A long, thin-walled shroud moves up and down through a slot in a robot's deck with 3 mm of air on each side, and a 50 N push by hand must not make its wall rub. This part braces the two 2 mm aluminium walls against each other at one place along the shroud. Their inner faces are 128 mm apart. Heights count down from the top of the beam that carries the shroud: the walls end at 300 mm, sensor leads run along the inside down to 17 mm, and in the lowest position a toothed belt runs lengthwise through the inside, its top at 290 mm. Each robot has four such places, so 600 pieces a year are needed, for dry indoor use.

Two thin walls that lean on each other need a tie across the full depth, and it has to be light because it is lifted with the beam. A channel bent from 1.5 mm aluminium 5052 does this.

It is 127.8 mm wide, which leaves 0.1 mm at each wall for adhesive. The flanges are 20 mm deep and 255 mm high. The bend's outer radius takes 3 mm of that depth, so each bond has about 43 cm² to spread a push of 50 N. Bonding also leaves no screw heads on the outside, where the gap is only 3 mm.

The rib starts 25 mm below the beam's top, and the leads pass over it. It ends at 280 mm, 10 mm above the belt in the lowest position. A plain rectangle with two bends is all it takes.

The part in build123d (millimetres):

```python
"""Shroud rib."""

from math import radians, tan
from build123d import *

GLUE = 0.1
BEAM_T = 5
SHROUD_W = 132
SHROUD_H = 295
SHROUD_T = 2
SHROUD_RIB = (20, 20, 1.5)


def lean(angle):
    return tan(radians(angle))


def shifted(path, by):
    """The path moved to its left."""
    ways = [(Vector(b) - Vector(a)).normalized() for a, b in zip(path, path[1:])]
    lefts = [Vector(-w.Y, w.X) for w in ways]
    pairs = zip([lefts[0], *lefts], [*lefts, lefts[-1]])
    return [tuple(Vector(p) + (a + b) * (by / (1 + a.dot(b))))[:2] for p, (a, b) in zip(path, pairs)]


def mirrored(half):
    """A path from its right half."""
    return [(-x, y) for x, y in reversed(half)] + list(half)


def rounded_line(path, radii):
    """A run of straights with a radius in each corner."""
    points, last = [Vector(p) for p in path], Vector(path[0])
    with BuildLine() as line:
        for before, corner, after, radius in zip(points, points[1:], points[2:], radii):
            come, go = (corner - before).normalized(), (after - corner).normalized()
            back = radius * lean(come.get_angle(go) / 2)
            Line(last, corner - come * back)
            last = corner + go * back
            if radius:
                TangentArc(corner - come * back, last, tangent=come)
        Line(last, points[-1])
    return line.edges()


def folded(path, t, radii=None):
    """The section of a bent sheet that lies to the left of the path; radii are the inner ones."""
    other = shifted(path, t)
    radii = radii or [t] * (len(path) - 2)
    lefts = [(Vector(b) - Vector(a)).cross(Vector(c) - Vector(b)).Z > 0 for a, b, c in zip(path, path[1:], path[2:])]
    with BuildSketch() as section:
        with BuildLine():
            add(rounded_line(path, [r + t * left for r, left in zip(radii, lefts)]))
            add(rounded_line(other, [r + t * (not left) for r, left in zip(radii, lefts)]))
            Line(path[0], other[0])
            Line(path[-1], other[-1])
        make_face()
    return section.sketch


# It ties both walls together; z is 0 at the beam's top
(flange, edge, t), half = SHROUD_RIB, SHROUD_W / 2 - SHROUD_T - GLUE
with BuildPart() as rib:
    with BuildSketch(Plane.XY.offset(-BEAM_T - edge)):
        add(folded(mirrored([(half, 0), (half, flange)]), t))
    extrude(amount=2 * edge - SHROUD_H)

result = rib.part
```
